Please design the piece that carries a 330 mm wheel on a gearmotor's output shaft. It works on a slope mower, in wet grass, and we need 1,600 a year.

Measure from the shaft's shoulder, outward. The shoulder is 25 mm across. Beyond it the shaft is 20 mm for 39 mm, then threaded M12 for a nut on a hardened washer of 35 × 5 mm. A 6 × 6 × 36 mm parallel key sits 19.5 mm out at its middle and stands 2.5 mm proud.

The rim's steel disc is 4 mm thick and its inboard face lies at 24 mm. It has a 36.2 mm centre hole, chamfered 0.8 mm at both edges, and four 9 mm holes on a 90 mm circle.

The drive peaks at 75 N m. A kerb gives 900 N upward in the disc's plane, with 450 N sideways at the tyre's tread. Wheels come off for punctures.

Torque goes through the key: 75 N m at 10 mm radius is 7.5 kN, on 2.5 × 30 mm of straight flank, or 100 MPa. C45 takes that, and it turns and broaches well.

The hub is 40 mm long on a 39 mm seat, so the nut clamps it against the shoulder and not against the shaft's own end. A 38 mm boss runs out to a flange of 112 × 6 mm, whose outer face is the rim's seat at 24 mm. Beyond it a 36 mm pilot centres the disc with 0.1 mm a side, so the four M8 bolts only clamp and drive.

The keyway leaves 5.2 mm of steel under the pilot's surface. A 2 mm radius eases the corner between boss and flange.

The boss side is turned first. Seat, pilot and bore then follow in one chucking, so the wheel runs true. Broaching, drilling and zinc plating finish it.

The model, in CadQuery:

```python
"""Wheel hub."""

import cadquery as cq

CLEAR = {3: 3.4, 4: 4.5, 6: 6.6, 8: 9, 10: 11}
CHAMFER = 0.5
RIM_DISC_T = 4
RIM_PCD, RIM_BOLTS = 90, 4
AXLE_D = 20
AXLE_KEY = 6
HUB_FROM = 52
DISC_AT = 78
HUB_L, HUB_BOSS_D, HUB_FLANGE_D, HUB_FLANGE_T, HUB_PILOT_D = 40, 38, 112, 6, 36
HUB_SEAT = DISC_AT - RIM_DISC_T / 2 - HUB_FROM

KEYS = {5: (5, 3, 2.3), 6: (6, 3.5, 2.8), 8: (7, 4, 3.3)}


def keyway(d, width, length):
    """The broached keyway of a hub, toward +x."""
    return cq.Workplane("XY").box(d / 2 + KEYS[width][2], width, length, centered=(False, True, False))


bore, boss, flange, pilot, back, c = AXLE_D / 2, HUB_BOSS_D / 2, HUB_FLANGE_D / 2, HUB_PILOT_D / 2, HUB_SEAT - HUB_FLANGE_T, CHAMFER

result = (
    cq.Workplane("XZ")
    .moveTo(bore + c, 0)
    .lineTo(boss - c, 0)
    .lineTo(boss, c)
    .lineTo(boss, back - 2)
    .tangentArcPoint((boss + 2, back), relative=False)
    .lineTo(flange - c, back)
    .lineTo(flange, back + c)
    .lineTo(flange, HUB_SEAT - c)
    .lineTo(flange - c, HUB_SEAT)
    .lineTo(pilot + 0.8, HUB_SEAT)
    .tangentArcPoint((pilot, HUB_SEAT + 0.8), relative=False)
    .lineTo(pilot, HUB_L - 1)
    .lineTo(pilot - 1, HUB_L)
    .lineTo(bore + c, HUB_L)
    .lineTo(bore, HUB_L - c)
    .lineTo(bore, c)
    .close()
    .revolve(360, (0, 0, 0), (0, 1, 0))
    .cut(keyway(AXLE_D, AXLE_KEY, HUB_L))
    .faces(">Z")
    .workplane(origin=(0, 0, 0))
    .polarArray(RIM_PCD / 2, 45, 360, RIM_BOLTS)
    .hole(CLEAR[8])
)
```
